Each stator tooth of a motor needs an insulating cap at both ends, to guide and hold its coil: 24 a motor, 720,000 a year, one part for both ends.

Measure y outward from the motor's axis and z from the end of the steel stack. The tooth is 5.2 wide between y = 23.6 and 32.6. Film 0.25 thick lines the slots and stands 1.5 out of each end of the stack, close against the cap. The yoke outside the tooth has a 1.6 mm hole at y = 34.4. The coil is 30 turns of 0.95 mm wire, wound under tension by machine.

At the rear end two 1.2 mm pins at x = ±4.3, y = 34.05 take the coil's ends, three wraps each, and a circuit board rests at z = 8. At the front a bearing boss of 24.5 radius stands at z = 7, a rim outside 35.1 radius at z = 4, and other metal at z = 8.5.

The rotor turns in a stator bore of 22.3 radius; the housing's bore has a radius of 37. Teeth repeat every 30°. Expect about 120 °C, soldering at the pins, and potting in epoxy.

The cap has to stand wire tension, solder heat and 120 °C, so it is moulded in flame-retardant PBT with 30% glass. PBT melts at about 225 °C, below the heat of a soldering iron, so each joint must be made within a few seconds. The cap parts at the face on the stack and has 0.5° of draft, but for the peg and the pin holes, which are short and drawn straight.

A bridge 5.2 wide and 2.4 high covers the tooth's end. Its top edges are rounded to 0.9, so the wire does not bend over a sharp corner. The inner cheek is 10.8 wide, inside the 12.1 that the 30° pitch allows at y = 22.6, and 6 high, which clears the bearing boss by 1 mm.

The outer cheek is 8 high and carries the board. It is only 5 wide, because a wrapped pin reaches in to x = 4.3 − 0.6 − 0.95 = 2.75. Beside it a block, 3.2 high to clear the front rim by 0.8, holds the pins in 1.16 mm holes, 2.4 deep, a press fit of 0.04.

A 1.5 mm peg, 2 long, enters the yoke's hole with 0.1 of play. It places the cap but neither grips it nor stops it turning, so the winding fixture must hold the cap on, and square to the tooth, until the coil does.

The model, in CadQuery:

```python
"""Tooth insulator. End cap of one tooth, pegged to the core; z = 0 lies on the end of the stack. The rear caps take the coils' pins and carry the board"""

import cadquery as cq

LEAST_DRAFT = 0.5
LEAD_IN = 0.5
PILOT_CHAMFER = 0.3
TOOTH_W = 5.2
SHOE_BACK = 23.6
SLOT_BOTTOM = 32.6
CAP_PEG_Y = 34.4
CAP_PEG_D = 1.5
CAP_PEG_H = 2
BRIDGE_H, BRIDGE_R, CHEEK_H = 2.4, 0.9, 8
INNER_CHEEK, OUTER_CHEEK, PIN_BLOCK = (10.8, 1, 6), (5, 1.2, CHEEK_H), (12.4, 3, 3.2)
COIL_PIN_X = 4.3
COIL_PIN_Y = 34.05
COIL_PIN_D = 1.2
COIL_PIN_SINK = 2.4
COIL_PIN_GRIP = 0.04
CAP_PINS = [(x, COIL_PIN_Y) for x in (COIL_PIN_X, -COIL_PIN_X)]

insulator = (
    cq.Workplane("XZ", origin=(0, SHOE_BACK - LEAD_IN, BRIDGE_H / 2))
    .placeSketch(cq.Sketch().trapezoid(TOOTH_W, BRIDGE_H, 90 - LEAST_DRAFT))
    .extrude(SHOE_BACK - SLOT_BOTTOM - 2 * LEAD_IN)
    .edges("|Y")
    .edges(">Z")
    .fillet(BRIDGE_R)
)

for (width, thickness, height), y, side in ((INNER_CHEEK, SHOE_BACK, -1), (OUTER_CHEEK, SLOT_BOTTOM, 1), (PIN_BLOCK, SLOT_BOTTOM, 1)):
    insulator = insulator.union(
        cq.Workplane("XY")
        .center(0, y + side * thickness / 2)
        .rect(width, thickness)
        .extrude(height, taper=LEAST_DRAFT)
    )

peg = (
    cq.Workplane("XY")
    .center(0, CAP_PEG_Y)
    .circle(CAP_PEG_D / 2)
    .extrude(-CAP_PEG_H)
    .faces("<Z")
    .chamfer(PILOT_CHAMFER)
)

pin_holes = (
    cq.Workplane("XY", origin=(0, 0, PIN_BLOCK[2]))
    .pushPoints(CAP_PINS)
    .circle((COIL_PIN_D - COIL_PIN_GRIP) / 2)
    .extrude(-COIL_PIN_SINK)
)

result = insulator.union(peg).cut(pin_holes)
```
